On top of a servo motor, two leads join the winding's cores, and that place needs a cover sealed to IP65. Take the origin on the motor's flat top, z up and y rearwards. Four M3 threads, about 5 mm deep and open to the motor's inside, lie at x = ±13.5 and y = ±13 mm; a sponge gasket, squeezed to 1 mm, seals the edge. Beneath, two stacked connectors fill x = −7.5 to 4.25, y = −9.5 to 5.5 and 10 mm of height, an earth screw stands at x = 11.5, and the cores rise from a slot 17 mm wide that ends at y = 22. The leads, 7.8 and 6 mm thick, leave forwards through bought glands: M14 × 1.5 with a 16.2 mm nut, and M10 × 1 with a 12.5 mm nut, each with 4.5 mm of thread. A lead may be tugged with 50 N. The top may rise 35 mm. 20,000 a year.

A closed box with two threaded entries is a job for injection moulding. I choose PA6 with 30% glass fibre, flame-retardant and stiff enough for gland threads.

The hood is 36 × 51 mm, so a 3 mm gasket web still clears the slot by 0.5 mm. Walls are 2 mm. The front one is 3.5, and a 2 mm collar round each gland makes it 5.5, more than the gland's thread. The glands sit side by side, 16 mm apart, which leaves 1.65 mm between the nuts. A slide forms their holes, which are then tapped.

The screws seat 12.5 mm above the hood's underside, in pockets open to the sides. Their holes are 4.1 mm, for steel sleeves that stand on the motor. So the screws clamp steel, the nylon can't creep loose, and the gasket keeps its 1 mm. Water could still follow a screw through its sleeve and thread into the motor, so each screw needs a sealing patch on its thread.

The roof arches from 18 mm in front down to 13.5 at the rear, well above the connectors.

The model, in CadQuery:

```python
"""Hood. z = 0 is its underside, 1 mm above the motor's top."""

from math import radians, tan
import cadquery as cq

SLEEVE_HOLE = 4.1
HOOD_W = 36
HOOD_L = 51
HOOD_H = (18, 17.8, 13.5)
HOOD_WALL, HOOD_FRONT_WALL = 2, 3.5
HOOD_SCREW_PITCH, HOOD_SCREW_SEAT, HOOD_SCREW_ROOM = (27, 26), 12.5, 6.4
GLAND_H, COLLAR_L = 8.8, 2
POWER_X = 6.5
POWER_THREAD = (14, 1.5)
POWER_NUT = 16.2
BRAKE_X = -9.5
SMALL_THREAD = (10, 1)
SMALL_NUT = 12.5


def corners(across, along):
    return [(a * across / 2, b * along / 2) for a, b in ((1, 1), (-1, 1), (-1, -1), (1, -1))]


def lean(height, draft):
    return height * tan(radians(draft))


HOOD_HOLES = corners(*HOOD_SCREW_PITCH)


def cone(diameter, height, draft, base, direction=(0, 0, 1)):
    """A drafted boss or core pin from its base, of that diameter at its tip."""
    return cq.Solid.makeCone(
        diameter / 2 + lean(height, draft), diameter / 2, height, cq.Vector(*base), cq.Vector(*direction)
    )


HOOD_GLANDS = [(POWER_X, POWER_THREAD, POWER_NUT + 1), (BRAKE_X, SMALL_THREAD, SMALL_NUT + 0.5)]
HOOD_FACE = -HOOD_L / 2 - COLLAR_L


def gland_boss(x, height, face, outside, length=COLLAR_L + 1):
    return cone(outside, length, 1, (x, face + length, height), (0, -1, 0))


def gland_core(x, height, face, thread, length=COLLAR_L + 5):
    """The cored hole for a gland, just under its tap drill."""
    return cone(thread[0] - thread[1] - 0.25, length, 0.6, (x, face, height), (0, 1, 0))


POCKET_REACH = 8
HOOD_POCKETS = corners(HOOD_SCREW_PITCH[0] + POCKET_REACH, HOOD_SCREW_PITCH[1])


def pockets(z, width, draft):
    """Slots over the screws, from z up, widening by the draft."""
    return (
        cq.Workplane("XY", origin=(0, 0, z))
        .pushPoints(HOOD_POCKETS)
        .slot2D(POCKET_REACH + width, width)
        .extrude(HOOD_H[0], taper=-draft)
    )


def under_roof(drop=0.0):
    """All that lies under the hood's arched roof."""
    arch = [(k * HOOD_L / 2, height - drop) for k, height in zip((-1, 0, 1), HOOD_H)]
    return (
        cq.Workplane("YZ")
        .moveTo(*arch[0])
        .threePointArc(arch[1], arch[2])
        .lineTo(HOOD_L, 0)
        .lineTo(-HOOD_L, 0)
        .close()
        .extrude(HOOD_W, both=True)
    )


def hood_room():
    outline = (
        cq.Sketch()
        .rect(HOOD_W - 2 * HOOD_WALL, HOOD_L - HOOD_WALL - HOOD_FRONT_WALL)
        .vertices()
        .fillet(1)
    )
    return (
        cq.Workplane("XY", origin=(0, (HOOD_FRONT_WALL - HOOD_WALL) / 2, 0))
        .placeSketch(outline)
        .extrude(HOOD_H[0], taper=1)
        .cut(pockets(0, HOOD_SCREW_ROOM + 3, 1))
        .intersect(under_roof(HOOD_WALL))
    )


def hood_moulding():
    outline = cq.Sketch().rect(HOOD_W, HOOD_L).vertices().fillet(2)
    hood = (
        cq.Workplane("XY")
        .placeSketch(outline)
        .extrude(HOOD_H[0] + 1, taper=1.5)
        .intersect(under_roof())
        .faces(">Z")
        .edges()
        .fillet(1.2)
        .cut(hood_room())
    )
    # Screw pockets, open to the sides
    hood = hood.cut(pockets(HOOD_SCREW_SEAT, HOOD_SCREW_ROOM, 2))
    for x, y in HOOD_HOLES:
        hood = hood.cut(cone(SLEEVE_HOLE, HOOD_SCREW_SEAT, 0.6, (x, y, 0)))
    for x, thread, outside in HOOD_GLANDS:
        hood = hood.union(gland_boss(x, GLAND_H, HOOD_FACE, outside))
        hood = hood.cut(gland_core(x, GLAND_H, HOOD_FACE, thread))
    return hood


def gland_tap_depth(pitch):
    return COLLAR_L + HOOD_FRONT_WALL + 2.2 * pitch


hood = hood_moulding()
for x, (size, pitch), _ in HOOD_GLANDS:
    hood = hood.cut(
        cq.Workplane("XZ", origin=(x, HOOD_FACE, GLAND_H)).circle(size / 2).extrude(-gland_tap_depth(pitch))
    )

result = hood
```
